We need 240,000 a year of a fixed contact that grips a 2 mm copper blade and passes 30 A from it to a copper strap below, in a switch that must also survive fuse-limited short circuits. With the strap's top at its 2.6 mm hole as datum, the blade swings down from above about an axis 18.3 mm high, 25 or 46 mm away, and stops with its lower edge at least 9.8 mm up; ribs 11.2 mm apart stand across the blade's length, the strap's riser is 4.9 mm to one side and a plastic wall 6 mm to the other, and nothing may rise above 24 mm, or the open gap suffers. The spring that closes the blade is modest, so entry must be easy, and a welded blade can pull upward with about 210 N (5.2 N m at 25 mm).

The contact has to be a spring and a conductor at once, so it is stamped from 0.8 mm phosphor bronze, tinned, with its bends across the grain.

It is a U, riveted to the strap at its root. Current then runs through both leaves in the same direction, so a short circuit draws them together on the blade instead of throwing them off. The two leaves give 16 mm², or 1.9 A/mm² at 30 A.

The leaves lean in to a 0.6 mm gap at the height of the blade's axis. The blade spreads each by 0.7 mm, which strains the root by about 1.5 x 0.8 x 0.7 / 17.9² = 0.26%. I estimate 12 N a leaf, still to be tested. Flared lips open to 2.5 mm, so the blade's edge finds its way in. A 1 mm slit divides each leaf into two fingers, which settle on the blade separately. The top is at 22.4 mm. Whether the root holds a welded blade's pull is also to be tested.

The part in CadQuery (millimetres):

```python
"""Jaw. Fed at its root, so that a fault current draws the leaves together; slit into four fingers, and greased."""

import math

import cadquery as cq

ROTOR_Z = 42.5
PLINTH = 23
STRIP = 0.8
STRAP_T = 1.2
STRIP_W = 11
JAW_HALF, JAW_GAP, JAW_RIVET = 4.3, 0.6, 2.5  # a jaw's root, its gap without the blade, and its rivet


def bent(points, t, radii):
    """Section of a strip bent along this middle line; one inside radius for each bend."""
    section = cq.Workplane("XZ")
    draw = section.moveTo
    # up the left side, then back along the other
    for way, bends in ((points, radii), (points[::-1], radii[::-1])):
        pts = [cq.Vector(x, z, 0) for x, z in way]
        normals = [cq.Vector(0, 0, 1).cross((b - a).normalized()) for a, b in zip(pts, pts[1:])]
        start = pts[0] + normals[0] * (t / 2)
        section = draw(start.x, start.y)
        for p, n1, n2, r in zip(pts[1:-1], normals, normals[1:], bends):
            radius = math.copysign(r + t / 2, n1.cross(n2).z)  # positive where it bends to the left
            middle = (n1 + n2).normalized()
            centre = p + middle * (radius / middle.dot(n1))
            a, m, b = [centre + n * (t / 2 - radius) for n in (n1, middle, n2)]
            section = section.lineTo(a.x, a.y).threePointArc((m.x, m.y), (b.x, b.y))
        end = pts[-1] + normals[-1] * (t / 2)
        section = section.lineTo(end.x, end.y)
        draw = section.lineTo
    return section.close()


pinch, line = (JAW_GAP + STRIP) / 2 - 0.25, ROTOR_Z - PLINTH - STRAP_T
half = [(JAW_HALF, STRIP / 2), (JAW_HALF, 4.5), (pinch, line), (pinch + 1.2, line + 4)]
radii = [2 * STRIP, 2 * STRIP, 6]

rivet_hole = cq.Workplane("XY").circle(JAW_RIVET / 2 + 0.05).extrude(STRIP)
slit = cq.Workplane("XY", origin=(0, 0, 8)).box(4 * JAW_HALF, 1, line, centered=(True, True, False))

jaw = (
    bent([(-x, z) for x, z in half[::-1]] + half, STRIP, radii[::-1] + radii)
    .extrude(STRIP_W / 2, both=True)
    .cut(rivet_hole)
    .cut(slit)
)

result = jaw
```
